- Lifting rod of a hydraulic jack; 3,000 a year.
- Datum: its foot, which rests on the cylinder's floor when down. Stroke 115 mm.
- Cylinder bore: 32 mm.
- The foot carries, from below: a 22 × 1.2 mm shaft circlip, a 12 mm guide ring, a 22 × 32 mm cup needing 7.5 mm, and a 6 mm piston ring. All fit a 22 mm shaft.
- Upper bearing: 28 mm bore with an O-ring, top face at 182.5 mm.
- The claw's head has a 28.1 mm seat whose floor is 198.5 mm up. An M8 screw through it reaches 13 mm into the ram.
- Loads: 49 kN in line, or 24.5 kN with up to 2.14 kN·m of bending, of which a separate guide takes a share.
- The upper part comes out into oil and metal grit.

Bending governs. A 27.9 mm rod has a section modulus of 2,132 mm³, so 2.14 kN·m would give about 1,000 MPa, plus 40 MPa from the load. That takes 42CrMo4 hardened to 38 HRC, and the guide's share is the margin. The straight 49 kN lift is only 80 MPa.

The rod is turned, hardened, ground and given 10 µm of hard chrome, since the O-ring runs on a surface that meets grit.

At the foot it steps down to a 21.96 mm spigot, 28.8 mm long. That is the length of the stack: 2 mm of end land, a 1.3 mm circlip groove, then 12, 7.5 and 6 mm. The step takes the piston ring's thrust.

The top has a 1 mm chamfer to find the head's seat, and an M8 thread 16 mm deep in a 20 mm hole. Threads stay free of chrome.

CAD program (CadQuery, mm):

```python
"""Ram."""

from math import radians, tan
import cadquery as cq

HEIGHT = 230
EDGE = 0.5  # usual chamfer
POINT = tan(radians(31))  # rise of a 118 degree drill point
FLOOR_Z = 14.5
RAM_D = 28
RAM_PLAY = 0.1
SPIGOT_D = 22
SPIGOT_PLAY = 0.04
CLIP_Z = 2
CLIP_FLOOR = 21
CLIP_SLOT = 1.3
GUIDE_L = 12
CUP_ROOM = 7.5
PISTON_L = 6
PISTON_Z = CLIP_Z + CLIP_SLOT + GUIDE_L + CUP_ROOM
SPIGOT_L = PISTON_Z + PISTON_L
RAM_M = 8
RAM_TAP = 16
RAM_DRILL = (6.8, 20)
HEAD_T = 20
HEAD_Z = HEIGHT - HEAD_T
SEAT_DEPTH = 3
RAM_L = HEAD_Z + SEAT_DEPTH - FLOOR_Z


def drill(d, depth, z=0):
    """A blind hole with its point, down from z."""
    return (
        cq.Workplane("XZ")
        .polyline([(0, z), (d / 2, z), (d / 2, z - depth), (0, z - depth - d / 2 * POINT)])
        .close()
        .revolve(360, (0, 0, 0), (0, 1, 0))
    )


d, spigot = RAM_D - RAM_PLAY, SPIGOT_D - SPIGOT_PLAY

rod = (
    cq.Workplane("XY")
    .workplane(offset=SPIGOT_L)
    .circle(d / 2)
    .extrude(RAM_L - SPIGOT_L)
    .faces("<Z")
    .chamfer(EDGE)
    .faces(">Z")
    .chamfer(2 * EDGE)
)
clip_groove = (
    cq.Workplane("XY")
    .workplane(offset=CLIP_Z)
    .circle(d / 2)
    .circle(CLIP_FLOOR / 2)
    .extrude(CLIP_SLOT)
)

ram = (
    cq.Workplane("XY")
    .circle(spigot / 2)
    .extrude(SPIGOT_L)
    .faces("<Z")
    .chamfer(EDGE)
    .union(rod)
    .cut(clip_groove)
    .cut(drill(*RAM_DRILL, RAM_L))
    .faces(">Z")
    .workplane(origin=(0, 0, RAM_L))
    .hole(RAM_M, RAM_TAP)
)

result = ram
```
